- Holds up the tipped hopper of a mini dumper while someone works under it; stowed on the chassis otherwise.
- Datum: its hinge pin, 16 mm, held between two lugs with 13.7 mm between them. x is forward, z up.
- The rail's flat top is 44 mm below the pin.
- The hopper carries a peg of 20 mm diameter with a 15 mm long neck. Fully raised, the peg is at (258, 290). It comes down to (226, 279), where the hopper must rest.
- Load there: 15 kN along the line from peg to pin.
- One hand must be able to set it, without holding it while the hopper comes down.
- Stowed, it lies back along the rail. Bolt heads there reach to 20 mm below the pin's height, and a post stands 445 mm behind the pin.
- Outdoors, muddy. 500 a year.

A strut 359 mm long under 15 kN is first a buckling question. At 30 mm wide, 12.7 mm plate buckles at about 65 kN by Johnson's formula, being too stocky for Euler's; 7.94 mm plate would at 20 kN, too close. So it is one laser-cut piece of 12.7 mm S235, powder coated, with no welds. Compression in the shank is 39 MPa.

The end is a fork with a 22 mm slot for the 20 mm peg. Its two horns differ in length. The long one reaches 398 mm from the hinge, so when the prop is swung up past vertical it falls against the fully raised peg and stays there. The short one ends at 374 mm and lets the peg pass. As the hopper sinks, the peg slides into the slot. A 20.4 mm slot would be too tight for that: about 0.08 mm of coating on each side of slot and peg takes 0.32 mm of the 0.4 mm play, and leaves next to nothing for the laser's tolerance and mud, so the peg could jam at the mouth with the hopper not yet down in the fork. At 22 mm, 1.68 mm of play is left under the coating. The horns are 11 mm wide. The slot's floor lies 349 mm from the hinge, so the peg comes to rest at 359 mm, where the hopper must stand.

A heel behind the hinge rests on the rail and holds the stowed prop 5 degrees above level, clear of the bolt heads. The hinge hole is 16.6 mm, to keep some play under the coating.

CAD program (FreeCAD, mm):

```python
"""Safety prop. Lies on its heel. Swung up under the fully raised hopper, its long horn falls on the peg; the hopper then sinks into the fork."""

from math import acos, atan2, cos, degrees, dist, hypot, radians, sin
import FreeCAD as App
import Part
from FreeCAD import Vector

THICK = 12.7
BAND = 19
TREAD = 11
ROLLER_R = 72
ROLLERS = [(243 + 249 * k, BAND + TREAD + ROLLER_R, ROLLER_R) for k in range(3)]
AXLE = (38, 5)
RAIL = (40, 80, 4)
RAIL_Z = ROLLERS[0][1] + AXLE[0] / 2
RAIL_TOP = RAIL_Z + RAIL[1]
PIVOT = (972, 378)
TIP_FOOT = (910, 293)
PROP_HINGE = (680, 245)
PROP_W = 30
PROP_REST = 175
PROP_TIP = 70
PROP_HOLE = 16.6  # leaves the pin play after cutting and coating
PEG_AT = (-160, -12)
PEG = (20, 15)
TIP_HEAD = (-336, 0)
TIP_RAM = (60, 30, 135, 72)


def polar(length, angle, start=(0, 0)):
    return start[0] + length * cos(radians(angle)), start[1] + length * sin(radians(angle))


def heading(a, b):
    return degrees(atan2(b[1] - a[1], b[0] - a[0]))


def tangent(a, b):
    """The ends of the line that touches two circles (x, y, radius) on their right."""
    normal = heading(a, b) - degrees(acos((a[2] - b[2]) / dist(a[:2], b[:2])))
    return polar(a[2], normal, a), polar(b[2], normal, b)


def vector(point):
    """A point of an outline, on the near face of the plate."""
    return Vector(point[0], -THICK / 2, point[1])


def plate(outline):
    return Part.Face(outline).extrude(Vector(0, THICK, 0))


def belt(*circles):
    """The taut loop round circles that are listed anticlockwise."""
    spans = [tangent(a, b) for a, b in zip(circles, circles[1:] + circles[:1])]
    edges = []
    for span, following, circle in zip(spans, spans[1:] + spans[:1], circles[1:] + circles[:1]):
        edges.append(Part.LineSegment(vector(span[0]), vector(span[1])).toShape())
        if dist(span[1], following[0]) > 0.01:
            start, end = heading(circle, span[1]), heading(circle, following[0])
            middle = polar(circle[2], start + (end - start) % 360 / 2, circle)
            edges.append(Part.Arc(vector(span[1]), vector(middle), vector(following[0])).toShape())
    return Part.Wire(edges)


def corner_angle(a, b, opposite):
    """The angle between two sides of a triangle."""
    return degrees(acos((a ** 2 + b ** 2 - opposite ** 2) / (2 * a * b)))


def world(point, tip=0):
    """Where a point of the hopper is, lowered or tipped by an angle."""
    return polar(point[1], 90 - tip, polar(point[0], -tip, PIVOT))


TIP_STROKE = TIP_RAM[2] - 4  # the hopper lands on its pads before the piston bottoms
TIP_CLOSED = dist(TIP_FOOT, world(TIP_HEAD)) + TIP_STROKE - TIP_RAM[2]
TIP_LOW, TIP_HIGH = [corner_angle(dist(PIVOT, TIP_FOOT), hypot(*TIP_HEAD), TIP_CLOSED + TIP_RAM[2] - short) for short in (TIP_STROKE, 0)]
PEG_RAISED, PROP_L = world(PEG_AT, TIP_HIGH - TIP_LOW), dist(PROP_HINGE, world(PEG_AT, PROP_TIP))
PROP_NOTCH = PEG[0] / 2 + 1  # half the slot's width; leaves the peg play after cutting and coating, and in mud

half, fork, reach = PROP_W / 2, PROP_NOTCH + 11, dist(PROP_HINGE, PEG_RAISED)
short, long, neck = reach - PEG[0] / 2 - 4, reach + PEG[0] / 2, PROP_L - 50

floor = PROP_L - PEG[0] / 2  # the peg rests on its floor, at PROP_L
notch = plate(belt((floor + PROP_NOTCH, 0, PROP_NOTCH), (floor + 100 - PROP_NOTCH, 0, PROP_NOTCH)))

points = [(0, -half), (neck, -half), (neck + 25, -fork), (short, -fork), (short, 0), (long, 0), (long, fork), (neck + 25, fork), (neck, half), (0, half)]
arm = plate(Part.makePolygon([vector(p) for p in points + points[:1]]))
tips = [Vector(short, 0, -fork), Vector(long, 0, fork)]
arm = arm.makeFillet(5, [e for e in arm.Edges if any(e.CenterOfMass.distanceToPoint(t) < 0.01 for t in tips)])
arm = arm.cut(notch)
arm.rotate(Vector(0, 0, 0), Vector(0, -1, 0), PROP_REST)

heel = plate(belt(
    (0, 0, 22), (*polar(90, PROP_REST), 0), (-55, RAIL_TOP - PROP_HINGE[1] + 8, 8)
))
pin_hole = Part.makeCylinder(PROP_HOLE / 2, THICK, Vector(0, -THICK / 2, 0), Vector(0, 1, 0))

result = arm.fuse(heel).cut(pin_hole).removeSplitter()
Part.show(result)
```
